Each end of a kiosk's capsule-shaped body needs a white, ball-shaped skin, used upright above the ceiling and upside down below the counter, 400 a year in all. Measured from the ball's centre, which lies in the rim plane, the neighbouring side skin is flush at 820 mm outside radius, and the frame offers bonding edges at 815 mm: a rib 8.8 mm wide along the joint with the side skin, and the deck's edge at the rim. Below the counter the floor lies 750 mm from the rim plane; above the ceiling a separate cap can close the top. Two LED strips, 35 mm wide, are bonded round the outside and cross the middle at 38° and 50° from the rim plane, and sun heats the skin to 50 °C. At one end of the body a 3.5 mm lead comes from inside to the 38° strip, and a second one goes back in beside it and out to the 50° strip.

The surface curves two ways, so it can't be bent from flat sheet. I vacuum form it in ASA, which keeps its colour in sunlight, and trim it afterwards. The neighbours settle the thickness: 820 outside and 815 at the frame leave 5 mm. That is the wall after forming, which thins the sheet. Drawn as a half ball, with a strip for the saw between two skins, the sheet stretches to twice the area of its mouth, so it must start at 10 mm or more to leave 5 mm on average. The wall at the bonding edges has to be measured on the first pull.

A full quarter ball would suit the canopy, but the bowl has to stop at the floor, 750 mm from the rim. I stop every shell there. All four then come off one tool, and the canopy's remaining opening, 319 mm in radius inside and 332 mm outside, is left to the cap. At 400 a year, one shared tool is worth that extra seam.

The lead holes are 8 mm, drilled square to the surface on the centre line at 38° and 50°. The one at 38° passes two 3.5 mm leads side by side, 7 mm in all, the other passes one, and both disappear behind the 35 mm strips. The shell has no flanges or screw holes, since it is bonded to the rib and deck edges.

The model, in CadQuery:

```python
"""End shell."""

import math

import cadquery as cq

CAPSULE_R = 820
SHELL = 5
DOME_H = 750  # bowl and canopy ends come off one tool; a crown closes the canopy
LEAD_WAY = 8  # hole behind a strip
INNER_LIGHT = (3.7, 38, 2.5)  # degrees: level run, cone round the end, bend between them
OUTER_LIGHT = (9.5, 50, 11)


def dome(low, high):
    """A zone of the spherical end, which bulges toward +y."""

    def at(r, z):
        return (math.sqrt(r**2 - z**2), z)

    inner = CAPSULE_R - SHELL
    middle = (low + high) / 2
    return (
        cq.Workplane("XZ")
        .moveTo(*at(inner, low))
        .lineTo(*at(CAPSULE_R, low))
        .threePointArc(at(CAPSULE_R, middle), at(CAPSULE_R, high))
        .lineTo(*at(inner, high))
        .threePointArc(at(inner, middle), at(inner, low))
        .close()
        .revolve(180, (0, 0, 0), (0, 1, 0))
    )


shell = dome(0, DOME_H)

# Where the leads of the two strips go through an end shell
for light in (INNER_LIGHT, OUTER_LIGHT):
    lead_way = (
        cq.Workplane("XY", origin=(0, 0, CAPSULE_R))
        .circle(LEAD_WAY / 2)
        .extrude(-(SHELL + 1))
        .rotate((0, 0, 0), (1, 0, 0), light[1] - 90)
    )
    shell = shell.cut(lead_way)

result = shell
```
